A long sheet cover protects each guide track of our glue machine, and its end needs a rounded nose, because people walk past it at hip height. This part is the band that forms the nose's end and top. Make it for 120 a year.

Measure from the frame's end, its top and its outer side. The cover's straight part begins 85 mm in and is 76 mm high; the band continues its top. Two flat cheeks close the nose's sides, 75 mm apart over their outer faces, the first flush with the frame's side. Inside stands a block from 57 to 77 mm in, 74.8 mm high. The band rests on it and is held there by two M4 screws, 67 mm in, 12 and 48 mm from the outer side. The only load is a hand or a hip, say 200 N.

One strip of sheet makes the end, the curve and the top. DC01, 1.2 mm thick, fills the space between the block at 74.8 mm and the cover's top at 76 mm exactly, so the block carries any push from above.

The curve has an outer radius of 45 mm, large enough that nobody meets a corner between the end and the top. It does nothing for the band's two side edges, though, and the outer one stands at the frame's corner, where a hip or a hand would meet it square. Both are rounded to a radius of 1 mm after welding, before the powder coat. That leaves 0.2 mm of the sheet's edge flat, so the rounding stays clear of the cheeks' seams. The curve ends 12 mm before the block, so the screws clamp on flat sheet. Below it, 31 mm of straight wall runs down to the frame.

The strip is 75 mm wide to cover both cheeks. It is laser-cut with its two 4.5 mm holes, rolled to the radius, and welded to the cheeks and the cover before the powder coat. A pressed nose would need a tool, which 120 a year doesn't repay.

The part in FreeCAD (millimetres):

```python
"""Front nose band. y = 0 is the frame's end and z = 0 its top; x = 0 is the band's middle, 37.5 mm in from the frame's outer side."""

import math

import FreeCAD as App
import Part
from FreeCAD import Vector

DOWN = Vector(0, 0, -1)
TUBE = 60
SHEET = 1.2
RAIL_X = TUBE / 2
END_BLOCK_Y = 67
COVER_HIGH = 76
NOSE_WIDE = 75
NOSE_LONG = 85
NOSE_R = 45
SIDE_R = 1  # on the side edges, dressed after welding
COVER_SCREW_X = (-18, 18)
CLEAR = {3: 3.4, 4: 4.5, 5: 5.5, 6: 6.6, 8: 9}


def spot(y, z):
    """A point on the band's side at x = -NOSE_WIDE / 2."""
    return Vector(-NOSE_WIDE / 2, y, z)


def bend(r):
    """Quarter arc of the nose, from the cover down to the front."""
    y, z = NOSE_R, COVER_HIGH - NOSE_R
    d = r * math.sqrt(0.5)
    return Part.Arc(spot(y, z + r), spot(y - d, z + d), spot(y - r, z)).toShape()


track_x = RAIL_X - NOSE_WIDE / 2

bend_z = COVER_HIGH - NOSE_R
section = Part.Wire([
    Part.makeLine(spot(NOSE_LONG, COVER_HIGH), spot(NOSE_R, COVER_HIGH)),
    bend(NOSE_R),
    Part.makeLine(spot(0, bend_z), spot(0, 0)),
    Part.makeLine(spot(0, 0), spot(SHEET, 0)),
    Part.makeLine(spot(SHEET, 0), spot(SHEET, bend_z)),
    bend(NOSE_R - SHEET),
    Part.makeLine(spot(NOSE_R, COVER_HIGH - SHEET), spot(NOSE_LONG, COVER_HIGH - SHEET)),
    Part.makeLine(spot(NOSE_LONG, COVER_HIGH - SHEET), spot(NOSE_LONG, COVER_HIGH)),
])
part = Part.Face(section).extrude(Vector(NOSE_WIDE, 0, 0))

for x in COVER_SCREW_X:
    part = part.cut(Part.makeCylinder(CLEAR[4] / 2, SHEET, Vector(track_x + x, END_BLOCK_Y, COVER_HIGH), DOWN))

# Both sides' outer edges, from the frame over the curve to the cover
rim = [
    e for e in part.Edges
    if abs(abs(e.CenterOfMass.x) - NOSE_WIDE / 2) < 1e-4
    and all(v.Y < 1e-4 or v.Z > COVER_HIGH - 1e-4 for v in e.Vertexes)
]
result = part.makeFillet(SIDE_R, rim)
Part.show(result)
```
